Last wheel and output shaft of a model-car steering servo. Heights in mm above the servo's underside.

- Bearings: bore 3 at 14.7 to 17.7, inner ring 4.3 across; bore 6 at 27 to 29.5, inner ring 6.9 across.
- Driven by a 12-tooth pinion, module 0.35, 20°, shift +0.35, 8.225 away, teeth from 23.65 to 26.7. Below those teeth, on the same axis, turns a wheel 12.38 across.
- Horn: 25-tooth, 5.9 spline from 30.4 to 34, with an M3 centre screw.
- Turns ±90°. Two blocks, from 18.2 to 20.25 high and from radius 4.5 outward, must stop it at ±95°; their faces lie 0.85 beyond those radial lines, which are counted from the side away from the pinion.
- From below, a sensor's split shaft, 1.8 diameter and 1.28 over its sprung flats, reaches 17.85. It must follow without play.
- 0.44 N m stall; 44 N sideways at the tip.
- The tip is exposed to damp and dirt; 100,000 a year.

Wheel, shaft, spline, stop and sensor drive all have to turn as one, so they are one metal injection moulding. Stainless 420 resists damp at the exposed tip and hardens to 42 HRC for the teeth.

The pinion and distance call for 35 teeth; shift -0.35 keeps the distance nominal. The face is 2.6 mm for 72 N at stall.

Below the wheel the stem is 3.7 mm, which passes the neighbouring wheel with 0.18 mm to spare. Its shoulder rests on the lower inner ring. A 6.8 mm collar ends 0.2 mm under the upper bearing and bears only on the inner ring. Both journals are ground 0.004 mm under size, so the bearings slide on.

A 1.8 mm fin runs from stem to rim, down to 18.45 mm, and meets the blocks face to face. It fills a tooth gap that never reaches the pinion.

The socket's flats are 1.2 mm apart, so the sensor's prongs stay sprung. The M3 thread is 5 mm deep, with a countersunk mouth.

The model, in FreeCAD:

```python
"""Output gear."""

import FreeCAD as App
import Part
from FreeCAD import Vector
from math import acos, cos, hypot, pi, radians, sin, sqrt, tan

case_h = 30.4
edge_r = 0.2
draft_angle = 0.5
small_lead_in = 0.2
edge_break = 0.1


class Gear:
    def __init__(self, module, teeth, shift, tip_d, root_d, backlash):
        self.module, self.teeth, self.shift = module, teeth, shift
        self.tip_d, self.root_d, self.backlash = tip_d, root_d, backlash


pressure_angle, root_round = 20, 0.55  # the root's round rises by this share of the module, or to the base circle
output_wheel = Gear(0.35, 35, -0.35, 12.6, 11, 0.065)


def pitch_r(gear):
    return gear.module * gear.teeth / 2


def base_r(gear):
    return pitch_r(gear) * cos(radians(pressure_angle))


def tip_r(gear):
    return gear.tip_d / 2


def root_r(gear):
    return gear.root_d / 2


spline_teeth, spline_d, spline_root_d, spline_land = 25, 5.9, 5.2, 0.1
spline_z, shaft_top_z, spline_chamfer, horn_thread, horn_sink_d = case_h, 34, 0.4, 3, 3.7
horn_thread_l, horn_core_d, horn_core_l = 5, 2.5, 6.8
output_wheel_z, output_wheel_t, stem_d, collar_d = 24, 2.6, 3.7, 6.8
fin_t = 1.8
fin_z = 18.45


class Bearing:
    def __init__(self, name, bore, inner_ring, outer_ring, outside, width, balls):
        self.name, self.bore, self.inner_ring, self.outer_ring = name, bore, inner_ring, outer_ring
        self.outside, self.width, self.balls = outside, width, balls


upper_bearing, upper_bearing_z = Bearing("MR106", 6, 6.9, 8.9, 10, 2.5, 12), 27
lower_bearing, lower_bearing_z = Bearing("693", 3, 4.3, 6.7, 8, 3, 7), 14.7
journal_play = 0.004
end_play = 0.2
socket_d, socket_flats, socket_depth = 2, 1.2, 3.6
slope = tan(radians(draft_angle))
collar_top, lower_shoulder_z = upper_bearing_z - end_play, lower_bearing_z + lower_bearing.width
UP = Vector(0, 0, 1)


def polar(r, angle):
    return r * cos(angle), r * sin(angle)


def polygon(points):
    return Part.makePolygon(points + points[:1])


def half_section(*corners):
    """Half the section of a round feature on the centre plane, from (radius, height) pairs."""
    points = [(0, corners[0][1]), *corners, (0, corners[-1][1])]
    return Part.Face(polygon([Vector(r, 0, z) for r, z in points]))


def drafted(outline, height):
    """A level outline drawn up or down, its sides leaning in by the draft."""
    lean = slope * abs(height)
    end = []
    # The corners run counterclockwise
    for before, corner, after in zip(outline[-1:] + outline[:-1], outline, outline[1:] + outline[:1]):
        a, b = (corner - before).normalize(), (after - corner).normalize()
        end.append(corner + UP.cross(a + b) * (lean / (1 + a.dot(b))) + UP * height)
    return Part.makeLoft([polygon(outline), polygon(end)], True, True)


def half_tooth(gear, r):
    """Half the angle that an involute tooth spans at radius r."""
    a, b = radians(pressure_angle), acos(min(1, base_r(gear) / r))
    thickness = gear.module * (pi / 2 + 2 * gear.shift * tan(a)) - gear.backlash
    return thickness / (2 * pitch_r(gear)) + tan(a) - a - tan(b) + b


def spline(points):
    curve = Part.BSplineCurve()
    curve.interpolate(points)
    return curve.toShape()


def teeth_outline(gear, z=0.0):
    """Involute flanks, tip lands and round roots; the first tooth is on +x."""
    pitch, base, steps = 2 * pi / gear.teeth, base_r(gear), 6
    foot = max(base, root_r(gear) + root_round * gear.module)
    first, last = (sqrt(r * r - base * base) for r in (foot, tip_r(gear)))
    radii = [hypot(base, first + (last - first) * (n / steps) ** 0.7) for n in range(steps + 1)]
    edges = []
    for k in range(gear.teeth):
        rising, falling = ([Vector(*polar(r, k * pitch + side * half_tooth(gear, r)), z) for r in radii] for side in (-1, 1))
        land, root, next_foot = (Vector(*polar(*at), z) for at in ((tip_r(gear), k * pitch), (root_r(gear), (k + 0.5) * pitch), (foot, (k + 1) * pitch - half_tooth(gear, foot))))
        edges += [spline(rising), Part.Arc(rising[-1], land, falling[-1]).toShape(), spline(falling[::-1]), Part.Arc(falling[0], root, next_foot).toShape()]
    return Part.Face(Part.Wire(edges))


def output_blank():
    """Wheel, stop fin, journals, spline and socket in one metal moulding, at their height in the case."""
    low, up = ((bearing.bore - journal_play) / 2 for bearing in (lower_bearing, upper_bearing))
    stem, collar = stem_d / 2, collar_d / 2
    foot = [(low - small_lead_in, lower_bearing_z), (low, lower_bearing_z + small_lead_in), (low, lower_shoulder_z),
            (stem - slope * (output_wheel_z - lower_shoulder_z), lower_shoulder_z), (stem, output_wheel_z - edge_r), (stem + edge_r, output_wheel_z), (collar, output_wheel_z), (collar, collar_top)]
    journal = [(up, collar_top), (up, spline_z - edge_break), (up - edge_break, spline_z)]
    shaft = half_section(*foot, *journal).revolve(Vector(0, 0, 0), UP, 360)

    tooth = [(d / 2, 2 * pi * part / spline_teeth + side * spline_land / spline_d) for d, part in ((spline_d, 0), (spline_root_d, 0.5)) for side in (-1, 1)]
    serration = [Vector(*polar(r, angle + 2 * pi * k / spline_teeth), spline_z) for k in range(spline_teeth) for r, angle in tooth]
    r, c = spline_d / 2, spline_chamfer
    envelope = half_section((r + c, spline_z), (r + c, shaft_top_z - 2 * c), (r - c, shaft_top_z)).revolve(Vector(0, 0, 0), UP, 360)
    splined_end = drafted(serration, shaft_top_z - spline_z).common(envelope)

    # The fin fills a tooth gap that never comes into mesh
    wheel = teeth_outline(output_wheel, output_wheel_z).extrude(UP * output_wheel_t)
    tip, length, side = tip_r(output_wheel), output_wheel.tip_d, fin_t / 2
    gap_fill = Part.makeBox(length, fin_t, output_wheel_t, Vector(-length, -side, output_wheel_z))
    gap_fill = gap_fill.common(Part.makeCylinder(tip, output_wheel_t, Vector(0, 0, output_wheel_z)))
    fin_h = output_wheel_z - fin_z
    fin = drafted([Vector(x, y, output_wheel_z) for x, y in ((-length, -side), (0, -side), (0, side), (-length, side))], -fin_h)
    fin = fin.common(Part.makeCone(tip - slope * fin_h, tip, fin_h, Vector(0, 0, fin_z)))
    gear = wheel.fuse(gap_fill).removeSplitter()
    gear = gear.multiFuse([fin, shaft, splined_end]).removeSplitter()

    # Cored hole for the horn screw, with its countersunk mouth
    core = horn_core_d / 2
    screw_hole = half_section((core, shaft_top_z - horn_core_l), (core, shaft_top_z - horn_sink_d / 2 + core), (horn_sink_d / 2, shaft_top_z)).revolve(Vector(0, 0, 0), UP, 360)

    # Flatted socket for the potentiometer's shaft, with a lead-in on the flats
    flat, end = socket_flats / 2, lower_bearing_z + socket_depth
    half = [(flat + small_lead_in, lower_bearing_z), (flat, lower_bearing_z + 2 * small_lead_in), (flat, end)]
    profile = half + [(-y, z) for y, z in reversed(half)]
    socket = Part.Face(polygon([Vector(-socket_d, y, z) for y, z in profile])).extrude(Vector(2 * socket_d, 0, 0))
    socket = socket.common(Part.makeCylinder(socket_d / 2, end))
    return gear.cut(screw_hole).cut(socket)


thread = Part.makeCylinder(horn_thread / 2, horn_thread_l, Vector(0, 0, shaft_top_z - horn_thread_l))
gear = output_blank().cut(thread).removeSplitter()

result = gear
Part.show(result)
```
